This plate carries a vacuum gripper, 128 × 164 mm, under a robot's wrist. The gripper's long upper edges are rounded to a radius of 14 mm, so its top is flat over 100 × 164 mm. Above it sits a round adapter, 96 mm across and 8 thick, with a 31.46 mm spigot 4 mm long, four M6 screws on a 50 mm circle and a 6 mm dowel that stands 4 mm out of it. The dowel is on the same circle, midway between two screws, toward one of the gripper's long sides. The M6 heads must lie below the plate, inside a 68 mm window in the gripper's top. That top is 6 mm of aluminium, where M5 threads can be cut. The gripper has to come off without loosening the adapter. It lifts 17 kg and sees 19 N m when the arm stops; every gram counts against the payload. 200 a year.

The forces are small: 19 N m over two pairs of screws 76 mm apart is about 125 N each. So access and weight shape the plate. It is milled from 6061-T6, 100 × 134 × 8 mm, and anodised.

Four countersunk M5 screws stand at 76 × 110 mm, 67 mm from the middle. The adapter ends at 48, so a key reaches them from above while the plate stays on the arm. The M6 heads reach out to 30 mm from the middle and fit the 34 mm radius of the window.

A 31.5 mm bore takes the adapter's spigot. The dowel's hole is 5 mm deep and blind, so the pin can't drop into the gripper.

Two pockets from below, 56 × 23 × 5 mm, take out about 32 g near the ends, between the screws. They leave 3 mm of plate, closed on top.

The model, in build123d:

```python
"""Gripper plate."""

from dataclasses import dataclass
from build123d import *

TOOL_PCD = 50
TOOL_RECESS = 31.5
TOOL_DOWEL = 6
GRIP_PLATE, GRIP_PLATE_SIZE, GRIP_SCREWS = 8, (100, 134), (76, 110)
PLATE_POCKET, PLATE_POCKET_Y = (56, 23, 5), 51  # these lighten the plate from below: length, width, depth
PITCH = {3: 0.5, 4: 0.7, 5: 0.8, 6: 1, 8: 1.25, 10: 1.5, 12: 1.75}
CLEARANCE = {3: 3.4, 4: 4.5, 5: 5.5, 6: 6.6, 8: 9, 10: 11, 12: 13.5}
SUNK = 0.3  # countersunk heads lie so far under the face
DRILL_POINT = 0.3  # height of a 118 degree point, by the diameter


def on_circle(radius, count, z, start=0.0, down=False):
    """Places on a bolt circle; their z points out of the face."""
    return [Rot(0, 0, start + k * 360 / count) * Pos(radius, 0, z) * Rot(180 * down, 0, 0) for k in range(count)]


def on_corners(size, z, down=False):
    return [Pos(i * size[0] / 2, j * size[1] / 2, z) * Rot(180 * down, 0, 0) for i in (-1, 1) for j in (-1, 1)]


@dataclass(frozen=True)
class Holes:
    """Like holes. Each place lies on the face, with z pointing out of it."""
    places: list
    d: float
    depth: float
    tap: bool = False
    blind: bool = False
    ream: bool = False
    pitch: float = 0  # of a fine thread
    sink: float = 0  # diameter of a countersink
    bore: tuple = ()  # diameter and depth of a counterbore

    lead = property(lambda h: h.pitch or PITCH[h.d])
    core = property(lambda h: round(h.d - h.lead + 0.001, 1) if h.tap else h.d)
    drill_depth = property(lambda h: h.depth + (3 * h.lead if h.tap and h.blind else 0))

    def outline(self):
        r = self.d / 2
        if self.sink:
            points = [(0, 1), (self.sink / 2 + 1, 1), (r, r - self.sink / 2)]
        elif self.bore:
            points = [(0, 0), (self.bore[0] / 2, 0), (self.bore[0] / 2, -self.bore[1]), (r, -self.bore[1])]
        else:
            points = [(0, 0), (r, 0)]
        points.append((r, -self.depth))
        if self.blind and self.tap:
            points += [(self.core / 2, -self.depth), (self.core / 2, -self.drill_depth)]
        return points + [(0, -self.drill_depth - self.blind * DRILL_POINT * self.core)]


def clear(places, thread, depth, **more):
    return Holes(places, CLEARANCE[thread], depth, **more)


def countersunk(places, thread, depth):
    return clear(places, thread, depth, sink=round(2.24 * thread + 2 * SUNK, 1))


def bevelled(outline):
    """An outline with its chamfers: a third number at a corner is the chamfer there."""
    points = []
    for k, corner in enumerate(outline):
        here = Vector(corner[:2])
        for other in (outline[k - 1], outline[(k + 1) % len(outline)]) if len(corner) > 2 else ():
            spot = here + (Vector(other[:2]) - here).normalized() * corner[2]
            points.append((spot.X, spot.Y))
        if len(corner) == 2:
            points.append(corner)
    return points


def spun(outline):
    """The solid of an (r, z) outline about the z axis."""
    return Solid.revolve(Face(Wire.make_polygon([(r, 0, z) for r, z in bevelled(outline)])), 360, Axis.Z)


def drilled(*groups):
    """Cuts holes in the part that is being built."""
    for holes in groups:
        add([spun(holes.outline()).moved(place) for place in holes.places], mode=Mode.SUBTRACT)


def flat_plate(size, thickness, corner, at=(0, 0)):
    with BuildSketch() as outline:
        with Locations(at):
            RectangleRounded(*size, corner)
    extrude(outline.sketch, thickness)


def tool_pattern(depth, z, dowel=0):
    """dowel: the depth of its hole, if that is blind."""
    return [clear(on_circle(TOOL_PCD / 2, 4, z, 45), 6, depth), Holes(on_circle(TOOL_PCD / 2, 1, z), TOOL_DOWEL + 0.1, dowel or depth, blind=bool(dowel))]


GRIP_PLATE_CORNER = 6
GRIP_PLATE_HOLES = [*tool_pattern(GRIP_PLATE, GRIP_PLATE, 5), countersunk(on_corners(GRIP_SCREWS, GRIP_PLATE), 5, GRIP_PLATE)]

with BuildPart() as plate:
    flat_plate(GRIP_PLATE_SIZE, GRIP_PLATE, GRIP_PLATE_CORNER)
    drilled(Holes([Pos(0, 0, GRIP_PLATE)], TOOL_RECESS, GRIP_PLATE))
    chamfer(plate.faces().sort_by(Axis.Z)[-1].edges(), 0.5)
    with BuildSketch():
        with GridLocations(0, 2 * PLATE_POCKET_Y, 1, 2):
            SlotOverall(*PLATE_POCKET[:2])
    extrude(amount=PLATE_POCKET[2], mode=Mode.SUBTRACT)
    drilled(*GRIP_PLATE_HOLES)

result = plate.part
```
